Design the shaft for a 0.5 N m servo motor, peak 1.97 N m, 3000 rpm. z = 0 is the mounting face, z rearward.

- Customer's pulley: 9 k6, z = -20 to 0; 225 N across at z = -10.
- Front bearing, bore 12, z = 8.5 to 16.5, with a circlip in front; the rotor is pushed rearward through it with 60 N.
- Rotor core and two end rings, bore 13, z = 25 to 55, bonded; the core has a 2.9 mm tab reaching in to radius 5.4.
- Brake hub, bore 10, z = 71.2 to 103, with a 3 x 3 x 10 key; 2 N m. It pushes on the rear bearing.
- Rear bearing, bore 8, z = 103 to 110, then a 0.5 mm shim and a circlip.
- Encoder: 1:10 taper from 8 mm at z = 114, 10 long, with an M3 centre screw.

Core, hub and rear bearing go on from the rear.

Everything behind the front bearing arrives from the rear, so the diameters fall that way from a 15 mm collar: 12.95, 12.5, 10, 9.8 and 8 mm, then the taper. The front steps down to 12 and 9. It is turned from C45 bar, and the seats and taper are ground, with undercuts at the ground shoulders.

The highest bending stress from the pulley is in the undercut at z = 0: 225 N × 10 mm on 8.6 mm gives 36 MPa, low for C45.

The core's seat has 0.05 mm of room for the bond. Its keyway runs on to the end of the neck at z = 71.2, so the core's tab can slide in from the rear.

The brake hub stops on the step at z = 71.2. Its last 7 mm of seat is eased to 9.8 mm, and half the key stands there, so the hub finds the key while it still turns freely. Both ends have M3 centre holes.

CAD program (build123d, mm):

```python
"""Shaft."""

import math
from build123d import *

FLANGE_THICK = 7
HOUSING_LONG = 96
HOUSING_END = FLANGE_THICK + HOUSING_LONG
M3 = 3
M3_CORE = 2.5
FRONT_BEARING = (12, 28, 8)
FRONT_BEARING_AT = 8.5
FRONT_BEARING_END = FRONT_BEARING_AT + FRONT_BEARING[2]
SHIM = 0.5  # DIN 988, behind the rear bearing; chosen from 0.1 to 1 with a depth gauge, in open view
FRONT_CLIP_GROOVE = 11.5
FRONT_CLIP_SLOT = 1.1
STACK_AT = 29
CORE_HOLE = 13
BOND_PLAY = 0.05
RING_THICK = 4
KEY_WIDE = 3
KEY_LONG = 10
KEY_SUNK = 1.8
TAB_WAY_AT = 5.2
END_D, END_LONG, END_CHAMFER = 9, 20, 0.7  # IEC 60072-1 shaft end, k6
CENTRE_D, CENTRE_THREAD, CENTRE_DEEP = 5.3, 9, 12  # DIN 332-D M3
SEAT_OVER = 0.005  # oversize of the k5 and k6 seats
COLLAR_D, NECK_D, HUB_BORE, HUB_LEAD_D = 15, 12.5, 10, 9.8
CORE_SEAT_END, HUB_SEAT_END, HUB_LEAD_END = 56, 94, 101
TAPER, TAPER_AT, SHAFT_END = 10, 114, 124  # 1:10 for the encoder
RELIEF_DEEP, RELIEF_LONG, RELIEF_R, STEP_CHAMFER = 0.2, 2, 0.4, 0.3  # DIN 509-E
KEY_AT = HUB_SEAT_END  # half the key stands on the lead, so the hub finds it while it still turns freely
REAR_BEARING = (8, 22, 7)
REAR_CLIP_GROOVE, REAR_CLIP_SLOT, REAR_CLIP_THICK = 7.6, 0.9, 0.8  # DIN 471 8
BEARING_FLOOR = REAR_BEARING[2]
REAR_BEARING_END = HOUSING_END + BEARING_FLOOR
BRAKE_LONG = 21.5
BRAKE_GAP = 0.2
YOKE_SPIGOT = 5
ARMATURE_THICK = 2.3
HUB_ARM_THICK = ARMATURE_THICK
BRAKE_SPRING = 0.5
BRAKE_AT = HOUSING_END - YOKE_SPIGOT
ARMATURE_AT = BRAKE_AT - BRAKE_LONG - ARMATURE_THICK
SPRING_AT = ARMATURE_AT - BRAKE_GAP - BRAKE_SPRING
HUB_AT = SPRING_AT - HUB_ARM_THICK


def lean(depth, angle):
    """How far a drafted wall leans over its depth."""
    return depth * math.tan(math.radians(angle))


def outline(corners, plane=Plane.XY):
    """A sketch through corners (x, y) or (x, y, radius)."""
    with BuildSketch(plane) as sketch:
        Polygon(*[c[:2] for c in corners], align=None)
        for x, y, radius in (c for c in corners if len(c) == 3):
            fillet(sketch.vertices().sort_by_distance((x, y, 0))[0], radius)
    return sketch.sketch


def section(corners):
    """A half section (radius, z) to revolve about z."""
    return outline(corners, Plane.XZ)


def ring_section(inner_d, outer_d, low, high):
    return section([(inner_d / 2, low), (outer_d / 2, low), (outer_d / 2, high), (inner_d / 2, high)])


END_SEAT_D, FRONT_SEAT_D, REAR_SEAT_D = END_D + SEAT_OVER, FRONT_BEARING[0] + SEAT_OVER, REAR_BEARING[0] + SEAT_OVER
CORE_SEAT_D, HUB_SEAT_D = CORE_HOLE - BOND_PLAY, HUB_BORE + SEAT_OVER
TAPER_TIP_D = REAR_SEAT_D - (SHAFT_END - TAPER_AT) / TAPER
RING_AT = STACK_AT - RING_THICK
FRONT_CLIP_AT, REAR_CLIP_AT = FRONT_BEARING_AT - FRONT_CLIP_SLOT, REAR_BEARING_END + SHIM
FRONT_STEPS = [(END_SEAT_D, -END_LONG, 0), (FRONT_SEAT_D, 0, FRONT_BEARING_END)]  # diameter, free end, shoulder
REAR_STEPS = [(REAR_SEAT_D, TAPER_AT, HUB_LEAD_END), (HUB_LEAD_D, HUB_LEAD_END, HUB_SEAT_END), (HUB_SEAT_D, HUB_SEAT_END, HUB_AT),
              (NECK_D, HUB_AT, CORE_SEAT_END), (CORE_SEAT_D, CORE_SEAT_END, RING_AT)]
UNGROUND = (HUB_LEAD_D, NECK_D)
SHAFT_GROOVES = [(FRONT_CLIP_GROOVE, FRONT_CLIP_AT, FRONT_BEARING_AT), (REAR_CLIP_GROOVE, REAR_CLIP_AT + REAR_CLIP_THICK - REAR_CLIP_SLOT, REAR_CLIP_AT + REAR_CLIP_THICK)]
KEYWAYS = [(KEY_AT - KEY_LONG / 2, KEY_AT + KEY_LONG / 2, HUB_BORE / 2 - KEY_SUNK), (RING_AT + 1, HUB_AT + 2, TAB_WAY_AT)]  # from, to, floor


def relief(d, shoulder, way):
    """The undercut at a ground shoulder; way points from the shoulder to the free end."""
    floor = d / 2 - RELIEF_DEEP
    return [(d / 2, shoulder + way * RELIEF_LONG), (floor, shoulder + way * (RELIEF_LONG - lean(RELIEF_DEEP, 75))), (floor, shoulder, RELIEF_R)]


def shaft_step(d, end, shoulder, chamfer_size=STEP_CHAMFER):
    way = math.copysign(1, end - shoulder)
    foot = [(d / 2, shoulder)] if d in UNGROUND else relief(d, shoulder, way)
    return [(d / 2 - chamfer_size, end), (d / 2, end - way * chamfer_size), *foot]


front = shaft_step(*FRONT_STEPS[0], END_CHAMFER) + shaft_step(*FRONT_STEPS[1])
rear = [(TAPER_TIP_D / 2, SHAFT_END), (REAR_SEAT_D / 2, TAPER_AT), *relief(REAR_SEAT_D, HUB_LEAD_END, 1)]
rear += shaft_step(*REAR_STEPS[1]) + shaft_step(*REAR_STEPS[2], (HUB_SEAT_D - HUB_LEAD_D) / 2)[1:]
rear += shaft_step(*REAR_STEPS[3]) + shaft_step(*REAR_STEPS[4], (CORE_SEAT_D - NECK_D) / 2)[1:]
with BuildPart() as shaft:
    revolve(section([(0, -END_LONG), *front, (COLLAR_D / 2, FRONT_BEARING_END), (COLLAR_D / 2, RING_AT), *rear[::-1], (0, SHAFT_END)]), Axis.Z)
    for root, low, high in SHAFT_GROOVES:
        revolve(ring_section(root, COLLAR_D, low, high), Axis.Z, mode=Mode.SUBTRACT)
    with Locations(Location((0, 0, -END_LONG), (180, 0, 0)), Location((0, 0, SHAFT_END))):
        CounterSinkHole(M3 / 2, CENTRE_D / 2, CENTRE_THREAD, 60)
        Hole(M3_CORE / 2, CENTRE_DEEP)
    for low, high, floor in KEYWAYS:
        with BuildSketch(Plane((0, floor, (low + high) / 2), x_dir=(0, 0, 1), z_dir=(0, 1, 0))):
            SlotOverall(high - low, KEY_WIDE)
        extrude(amount=KEY_WIDE, mode=Mode.SUBTRACT)

result = shaft.part
```
